Design the outer body of a small powered finger joint. It holds the drive and bolts to the fixed link. Datum: front rim, z rearward; angles from the link's side.

- Drive, fitted from the front: 19.16 mm diameter to z = 8.1, then 18.76 mm. A 0.5 mm O-ring on an 18.4 mm seat lies at z = 0.4.
- Rear cover, fitted from the rear: 18.7 mm diameter, z = 18 to 20.
- Cross pin: 1.96 mm, at z = 5.2 and 60°.
- Motor legs, 3.2 mm wide, touch the bore at 40°, 160° and 280°. The coils between them, z = 9.5 to 15, need air.
- Cable socket: 5.56 x 1.76 mm tang at z = 11.6 and 0°, seated 11.5 mm from the axis.
- Link: faces at z = 2.1 and 17.5, each with two M1.6 threads 12.1 mm out, 4.6 mm apart; front dowel 1 mm, 11.3 mm out.
- A bracket 13.4 mm wide, opposite the link, turns 125° each way, 10.7 mm from the axis, up to z = 17.3.

Peak torque 0.8 N m. At most 22 mm across. 1,000 a year, indoors.

The drive leaves little room for a wall inside 22 mm, so I mill the body from 420 stainless and passivate it. The barrel is 20 mm across. Its bore is 19.2 mm at the front and 18.8 mm behind, which leaves walls of 0.4 and 0.6 mm and 0.02 mm a side for adhesive. The bonded drive backs the thinner wall. The step at z = 8.1 stops the drive.

The mouth opens at 20° over 0.3 mm, so the O-ring is squeezed in gradually and isn't cut. Two feet, 2.1 mm thick and 8.8 mm wide, clasp the link. The front one has countersunk holes and the dowel hole. A flat seat between the feet carries the socket over its opening.

Four windows of 3.2 x 4.3 mm at 60°, 140°, 220° and 300° let air into the motor and miss all three legs. They lie over the front coils and the magnets; the rear coils get air only past these. The barrel's 10 mm radius clears the bracket by 0.7 mm.

CAD program (build123d, mm):

```python
"""Housing. z = 0 at the front rim, x toward the link; names in _AT count from the joint's output face, 2 mm ahead of the rim."""

import math
from build123d import *

MID_LEAD = 0.2
BARREL_D, BARREL_L, BARREL_AT = 20, 20, 2
GEAR_BORE = 19.2  # the bonded drive backs this thin wall
MOTOR_BORE = 18.8
MOUTH_L, MOUTH_ANGLE = 0.3, 20  # lead-in for the O-ring (ISO 3601-2)
FOOT_REACH, FOOT_W, FOOT_R = 14.2, 8.8, 0.7
FOOT_T, REAR_FOOT_AT = 2.1, 19.5
FOOT_CHAMFER, TIP_CHAMFER, FOOT_EDGE, ROOT_R = 0.4, 0.3, 0.15, 0.55
FOOT_HOLE_X, FOOT_HOLE_D, FOOT_SINK_D = 12.1, 1.8, 3.4  # for ISO 7046 M1.6 screws
FOOT_DOWEL_D = 1
HOLE_PITCH, DOWEL_OFFSET = 4.6, 0.8  # pitch of the link's threads, and how much nearer the axis its dowel lies
WINDOW_W, WINDOW_L, WINDOW_R, WINDOW_EDGE, WINDOW_AT = 3.2, 4.3, 0.7, 0.2, 12.7
WINDOW_ANGLES = (60, 140, 220, 300)
SEAT_REACH, SEAT_W, SEAT_L, SEAT_AT = 11.5, 6.8, 2.7, 13.6
CROSS_PIN_D = 2
CROSS_PIN_AT = 7.2
PLATE_T = 1
CARRIER_T = 3.4
SPACER_T = 0.2
THRUST_T = 0.3
CAM_W = 2
PARTITION_T = 1
TANG_W = 5.6
TANG_L = 1.8
TANG_R = 0.55
GEAR_AT = PLATE_T + CARRIER_T
SPACERS_AT = (GEAR_AT, GEAR_AT + SPACER_T + CAM_W)
CAMS_AT = [depth + SPACER_T for depth in SPACERS_AT]
THRUST_AT = CAMS_AT[1] + CAM_W
PARTITION_AT = THRUST_AT + THRUST_T
FRONT_YOKE_AT = PARTITION_AT + PARTITION_T
MOUTH_D = GEAR_BORE + 2 * MOUTH_L * math.tan(math.radians(MOUTH_ANGLE))
CROSS_PIN_ANGLE = WINDOW_ANGLES[0]
FOOT_HOLES = [(FOOT_HOLE_X, side * HOLE_PITCH / 2) for side in (1, -1)]
FOOT_DOWEL = (FOOT_HOLE_X - DOWEL_OFFSET, 0)
ON_BASE = (Align.CENTER, Align.CENTER, Align.MIN)
FROM_LEFT = (Align.MIN, Align.CENTER)


def polar(radius, angle):
    return radius * math.cos(math.radians(angle)), radius * math.sin(math.radians(angle))


def radial(angle, z, radius=0.0):
    """A plane that faces away from the axis."""
    return Plane((*polar(radius, angle), z), x_dir=(0, 0, 1), z_dir=polar(1, angle))


def half_section(*corners):
    """Half the section of a turned piece, from corners (diameter, z) or (diameter, z, chamfer)."""
    spots = [Vector(c[0] / 2, c[1]) for c in corners]
    outline = []
    for k, (corner, spot) in enumerate(zip(corners, spots)):
        if len(corner) == 3:
            outline += [spot + (near - spot).normalized() * corner[2] for near in (spots[k - 1], spots[(k + 1) % len(spots)])]
        else:
            outline.append(spot)
    return Plane.XZ * Face(Wire.make_polygon(outline))


def barrel_outline(reach, width, corner=0, root=ROOT_R):
    """The barrel with a foot or the socket's seat standing out of it."""
    with BuildSketch() as outline:
        Circle(BARREL_D / 2)
        Rectangle(reach, width, align=FROM_LEFT)
        fillet(outline.vertices().filter_by_position(Axis.X, 1, BARREL_D / 2), root)
        if corner:
            fillet(outline.vertices().group_by(Axis.X)[-1], corner)
    return outline.sketch


foot = barrel_outline(FOOT_REACH, FOOT_W, FOOT_R)
seat = barrel_outline(SEAT_REACH, SEAT_W)
seat_z, rear_foot_z = SEAT_AT - BARREL_AT, REAR_FOOT_AT - BARREL_AT
shoulder_z, land = FRONT_YOKE_AT - BARREL_AT, FOOT_W / 2 - FOOT_CHAMFER
with BuildPart() as housing:
    extrude(Pos(Z=rear_foot_z) * foot, FOOT_T)
    # The rear foot's inner edges are chamfered
    with BuildSketch(Plane.YZ):
        Polygon((-land, rear_foot_z), (land, rear_foot_z), (land + FOOT_T, rear_foot_z + FOOT_T), (-land - FOOT_T, rear_foot_z + FOOT_T), align=None)
    extrude(amount=FOOT_REACH, mode=Mode.INTERSECT)
    with BuildSketch(Plane.XZ):
        with Locations((FOOT_REACH, rear_foot_z)):
            RegularPolygon(TIP_CHAMFER, 4)
    extrude(amount=FOOT_W, both=True, mode=Mode.SUBTRACT)
    Cylinder(BARREL_D / 2, BARREL_L, align=ON_BASE)
    extrude(foot, FOOT_T)
    extrude(Pos(Z=seat_z) * seat, SEAT_L / 2, both=True)
    ends = housing.edges().group_by(Axis.Z)
    seat_top = housing.faces().filter_by(Axis.X).filter_by_position(Axis.X, BARREL_D / 2, FOOT_HOLE_X)[0]
    chamfer(ends[0] + ends[-1] + seat_top.edges(), FOOT_EDGE)
    # Stepped bore; the drive stops on its shoulder
    revolve(half_section((0, 0), (MOUTH_D, 0), (GEAR_BORE, MOUTH_L), (GEAR_BORE, shoulder_z), (MOTOR_BORE, shoulder_z),
                         (MOTOR_BORE, BARREL_L - MID_LEAD), (MOTOR_BORE + 2 * MID_LEAD, BARREL_L), (0, BARREL_L)), Axis.Z, mode=Mode.SUBTRACT)
    with BuildSketch(radial(CROSS_PIN_ANGLE, CROSS_PIN_AT - BARREL_AT)):
        Circle(CROSS_PIN_D / 2)
    extrude(amount=BARREL_D, mode=Mode.SUBTRACT)
    # Cooling windows over the motor, with chamfered edges
    for angle in WINDOW_ANGLES:
        with BuildSketch(radial(angle, WINDOW_AT - BARREL_AT)):
            RectangleRounded(WINDOW_L, WINDOW_W, WINDOW_R)
        extrude(amount=BARREL_D, mode=Mode.SUBTRACT)
        with BuildSketch(radial(angle, WINDOW_AT - BARREL_AT, BARREL_D / 2 - WINDOW_EDGE)):
            RectangleRounded(WINDOW_L, WINDOW_W, WINDOW_R)
        extrude(amount=2 * WINDOW_EDGE, taper=-45, mode=Mode.SUBTRACT)
    # Opening for the socket
    with BuildSketch(Plane.YZ):
        with Locations((0, seat_z)):
            RectangleRounded(TANG_W, TANG_L, TANG_R)
    extrude(amount=SEAT_REACH, mode=Mode.SUBTRACT)
    # Fixing holes through both feet
    with BuildSketch(Plane.XY.offset(rear_foot_z)):
        with Locations(*FOOT_HOLES):
            Circle(FOOT_HOLE_D / 2)
    extrude(amount=FOOT_T, mode=Mode.SUBTRACT)
    with Locations(Plane.XY.rotated((180, 0, 0))):
        with Locations(*FOOT_HOLES):
            CounterSinkHole(FOOT_HOLE_D / 2, FOOT_SINK_D / 2, FOOT_T, counter_sink_angle=90)
        with Locations(FOOT_DOWEL):
            Hole(FOOT_DOWEL_D / 2, FOOT_T)

result = housing.part
```
